- One of two equal blades that shear tomato stalks 3 to 8 mm thick, passing each other flat side to flat side, 0.05 mm apart.
- Datum: midway between its two M2 screws, which are 26 mm apart along the finger. The finger's seat is 8 mm wide and runs 16 mm to either side of the datum.
- Both fingers' seats are level. One blade lies on its seat flat side up, the other flat side down on a 1.45 mm shim, which is picked to set the gap.
- The screw line stands 13.5 mm from the middle of the grip when shut, and 19.5 mm when open.
- Stalks enter from the finger's tip, up to 5 mm off the middle. The blades must never meet edge to edge.
- Closing force left for the cut: 90 N.
- Wet with sap all day; wiped clean.
- 4,000 a year.

Sap and damp call for stainless, and a lasting edge for hardness, so it is 420 sheet, cut, hardened to 52 HRC and ground. Both sides are ground flat to 1.4 mm, since they set the gap between the blades. A 25° bevel on one side leaves the edge in the flat side.

The edge lies 14 mm from the screw line at its outer end, so shut blades lap by 1 mm there. It is raked 3°, so the blades cross from heel to toe. That hardly eases the cut: across an 8 mm stalk the gap between the two edges changes by only 0.8 mm, so they cut nearly its whole width at once, and 90 N gives 11 N per mm of width. Whether that parts the toughest 8 mm stalks must be tried before the blades are ordered.

At the heel a 5 mm wide tongue reaches 7.5 mm beyond the toe's level. Open, each edge's toe stands 5.5 mm from the middle, so the tongues still lap by 4 mm and guide the blades past each other.

Beyond the edge, the tip flares at 30° over 8 mm. That opens a mouth of 20 mm, which takes an 8 mm stalk 6 mm off centre.

The part in build123d (millimetres):

```python
"""Blade. Its edge lies in the flat side, Z0, and shears past its twin's, flat side to flat side. The bevel ends at the tongue.
X runs toward the finger's tip, and Y0 is the toe's level: the datum midway between the screws lies at X0, Y14."""

import math
from build123d import *

GRIP_GAP = 19
FINGER_T = 8
BLADE_W = 18
BLADE_T = 1.4
BLADE_HOLES = 26
BLADE_HOLE = 2.2
BLADE_BEVEL = 25
BLADE_HEEL, BLADE_TOE, FLARE_L, FLARE = -16, 11, 8, 30  # the blade's rear and the end of its edge; beyond it blunt tips open to a 20 mm mouth
BLADE_LAP = 1
BLADE_RAKE = 3
TONGUE_W, TONGUE_L = 5, 7.5  # tongues at the heels still lap by 4 with the jaws open, so that the edges can't butt
BLADE_REACH = (BLADE_LAP + GRIP_GAP + FINGER_T) / 2
CUT = Mode.SUBTRACT


def tan(degrees):
    return math.tan(math.radians(degrees))


BLADE_EDGE = Pos(BLADE_TOE, 0) * Rot(0, 0, BLADE_RAKE)  # at the toe, X along the edge
EDGE_L = BLADE_TOE - BLADE_HEEL - TONGUE_W


def blade_outline():
    tip, (x, y, _) = BLADE_TOE + FLARE_L, (BLADE_EDGE * Pos(-EDGE_L, 0)).position
    tongue = [(BLADE_HEEL, -TONGUE_L), (x + (TONGUE_L + y) * tan(BLADE_RAKE), -TONGUE_L), (x, y)]
    with BuildSketch() as sketch:
        Polygon(*tongue, (BLADE_TOE, 0), (tip, FLARE_L * tan(FLARE)), (tip, BLADE_W), (BLADE_HEEL, BLADE_W), align=None)
        fillet([v for v in sketch.vertices() if abs(v.Y) > 2], 1)
        with Locations((0, BLADE_REACH)), GridLocations(BLADE_HOLES, 0, 2, 1):
            Circle(BLADE_HOLE / 2, mode=CUT)
    return sketch.sketch


outline = blade_outline()
with BuildPart() as part:
    extrude(outline, BLADE_T)
    with BuildSketch(Plane(BLADE_EDGE * Plane.YZ.offset(-EDGE_L).location)):
        Polygon((0, 0), (BLADE_T / tan(BLADE_BEVEL), BLADE_T), (0, BLADE_T), align=None)
    extrude(amount=EDGE_L + FLARE_L, mode=CUT)

result = part.part
```
